An arm is needed that holds a satellite antenna out from each end of a robot and comes off by hand.

Distances are from the frame's end face and from the middle.
- It slides into a bar's slot: 172 mm wide, 7 mm high, open at 20 mm, back wall at 4 mm.
- Four M3 cap heads, 5.5 mm across and 3 mm high, stand on that back wall at ±15 and ±70 mm.
- Four M5 thumb screws come down through the bar at ±31 and ±80 mm, 11 mm out. They reach 5.7 mm below the slot's roof.
- The antenna's axis is 177 mm out; a 5/8-11 UNC screw holds it from below.
- Loads at the antenna: 175 N up, when the full robot is lifted by its ends; 100 N down.
- A 3 mm lead is strapped beneath.
- 400 a year, outdoors.

The slot allows a flat plate, so the arm is laser-cut from 6 mm 6061-T6, tapped and powder-coated. Its four M5 threads let the thumb screws pull it up against the slot's roof.

The outline is a V: two legs, 12 mm wide, run from the full 172 mm root to a 15 mm radius round the antenna's screw. The wide root resists side knocks, and the open middle saves weight.

The lift decides the section. Each leg carries 87.5 N over 164 mm to the root strip: 14,350 N mm / 72 mm³ = 200 MPa, against about 240 at yield. That will do for an occasional lift, but it should be proof-tested.

Notches 7 mm wide and 3.5 mm deep clear the screw heads in the slot. The antenna's hole is 16.2 mm, a clearance hole for the 15.9 mm thread.

The part in CadQuery (millimetres):

```python
"""Outrigger."""

from math import acos, atan2, radians, sin, tan
import cadquery as cq

BAR = (172, 20, 22)
BAR_SLOT = (7, 16)
SLOT_SCREW_XS = (-70, -15, 15, 70)
ARM_NOTCH = (7, 3.5)
KNOB_XS = (-80, -31, 31, 80)
KNOB_Y = 11
ARM_T, ARM_W, ARM_REACH, ARM_TIP_R, ARM_ROOT_X, ARM_STRIP, ARM_R = 6, 12, 177, 15, 86, 27, 3


def outline(corners, thickness):
    """A polygonal plate; a corner's third number is its radius."""
    plate = cq.Workplane("XY").polyline([c[:2] for c in corners]).close().extrude(thickness)
    for x, y, r in (c for c in corners if len(c) > 2):
        plate = plate.edges(cq.selectors.NearestToPointSelector((x, y, thickness / 2))).fillet(r)
    return plate


SHOULDER = cq.Vector(ARM_ROOT_X, -BAR[1] - 2)
ARM_SPAN = SHOULDER - cq.Vector(0, -ARM_REACH)
ARM_HALF = atan2(ARM_SPAN.x, ARM_SPAN.y) - (radians(90) - acos(ARM_TIP_R / ARM_SPAN.Length))  # half the angle of the V

root, shoulder, half = BAR_SLOT[1] - BAR[1] - 0.5, SHOULDER, ARM_HALF
apex = -ARM_REACH - ARM_TIP_R / sin(half)
inner = apex + ARM_W / sin(half)
inner_x = (-ARM_STRIP - inner) * tan(half)

left = [(shoulder.x, shoulder.y, 2 * ARM_R), (shoulder.x, root, ARM_R)]
left += [(x + s * ARM_NOTCH[0] / 2, root - deep * ARM_NOTCH[1], 1)  # notches for the screw heads in the slot
         for x in SLOT_SCREW_XS[:1:-1] for s, deep in ((1, 0), (1, 1), (-1, 1), (-1, 0))]

arm = outline([(0, apex, ARM_TIP_R), *left, *[(-c[0], *c[1:]) for c in left[::-1]]], ARM_T)
arm = arm.cut(outline([(0, inner, ARM_TIP_R), (inner_x, -ARM_STRIP, ARM_R), (-inner_x, -ARM_STRIP, ARM_R)], ARM_T))
arm = (
    arm.faces(">Z").workplane(origin=(0, 0, 0))
    .pushPoints([(0, -ARM_REACH)]).hole(2 * 8.1)  # for the 5/8-11 UNC antenna screw
    .faces(">Z").workplane(origin=(0, 0, 0))
    .pushPoints([(x, -KNOB_Y) for x in KNOB_XS]).hole(5)
)

result = arm
```
